We use a hand-pulled lock pin at two joints of a glass lifter and need the housing that guides it. It fits an M24 x 1.5 thread in a plate, which is 12.7 mm thick at one joint and 9.5 mm at the other; at the thinner one nothing may stand out behind.

From the plate's outer face: the pin is 13.95 mm in diameter and reaches 23.5 mm below. Its shoulder, 6.5 mm above, seats a spring 12.4 mm across with a fitted length of 26 mm. Above the shoulder the stem is 9.5 mm up to 19.5 mm, then 8 mm. A 25 mm ball knob sits on the stem at 35.5 mm. Pulling must stop after 13 mm.

The locked joint pushes sideways on the pin with 1.2 kN, about 20 mm below the plate's outer face. Rain and dust are normal. 600 a year.

The thinner plate sets the neck: 9.5 mm long, so it ends flush there, with a 2.65 mm relief under the seat so that the hexagon pulls down flat.

The pin is guided in a 14 mm reamed bore. When locked, 16 mm of it lies inside, and 1.2 kN about 10.5 mm beyond the neck gives roughly 47 MPa at the bore's mouth. The bore is reamed for 32 mm, so the pin is still guided when pulled 13 mm. Above that it narrows to 13.5 mm, enough for the spring.

The top is closed by a 3 mm wall with an 8.2 mm hole. It holds the spring and passes the 8 mm stem, but stops the 9.5 mm step after exactly 13 mm, so no separate stop is needed. The knob rests at its top face.

Hexagon bar, 30 mm across flats, gives the spanner its grip without milling; above 18.5 mm it is turned to 28 mm. Thread and bore are cut in one set-up so that they share an axis. 42CrMo4 resists wear in the guide.

The part in FreeCAD (millimetres):

```python
"""Lock body."""

import math

import FreeCAD as App
import Part
from FreeCAD import Vector

LOCK_D = 14
LOCK_THREAD = 24
LOCK_ROOT = 21.8
LOCK_NOSE = 9.5
LOCK_RELIEF = 2.65
LOCK_AF = 30
LOCK_HEX = 18.5
LOCK_H = 35.5
LOCK_GUIDE = 16
LOCK_REAMED = 32
LOCK_ROOM = 13.5
LOCK_STEM_HOLE = 8.2
LOCK_SPRING = dict(wire=1.1, outer=12.4, active_coils=6, free_length=32, fitted_length=26)
LOCK_BORE_L = LOCK_GUIDE + LOCK_SPRING["fitted_length"]


def hexagon(af, low, high):
    radius = af / 2 / math.cos(math.pi / 6)
    points = [Vector(radius * math.cos(i * math.pi / 3), radius * math.sin(i * math.pi / 3), low)
              for i in range(6)]
    face = Part.Face(Part.makePolygon(points + points[:1]))
    return face.extrude(Vector(0, 0, high - low))


thread, root = LOCK_THREAD / 2, LOCK_ROOT / 2
body = hexagon(LOCK_AF, 0, LOCK_HEX).multiFuse([
    Part.makeCylinder(LOCK_AF / 2 - 1, LOCK_H - 1.5 - LOCK_HEX, Vector(0, 0, LOCK_HEX)),
    Part.makeCone(LOCK_AF / 2 - 1, LOCK_AF / 2 - 2.5, 1.5, Vector(0, 0, LOCK_H - 1.5)),
    Part.makeCylinder(root, LOCK_RELIEF, Vector(0, 0, -LOCK_RELIEF)),
    Part.makeCylinder(thread, LOCK_NOSE - 1.2 - LOCK_RELIEF, Vector(0, 0, 1.2 - LOCK_NOSE)),
    Part.makeCone(thread - 1.2, thread, 1.2, Vector(0, 0, -LOCK_NOSE)),
]).removeSplitter()

nose = Vector(0, 0, -LOCK_NOSE)
body = body.cut(Part.makeCylinder(LOCK_ROOM / 2, LOCK_BORE_L, nose))
body = body.cut(Part.makeCylinder(LOCK_D / 2, LOCK_REAMED, nose))
body = body.cut(Part.makeCone(LOCK_D / 2 + 0.5, LOCK_D / 2, 0.5, nose))
body = body.cut(Part.makeCylinder(LOCK_STEM_HOLE / 2, LOCK_H + 1))

result = body.removeSplitter()
Part.show(result)
```
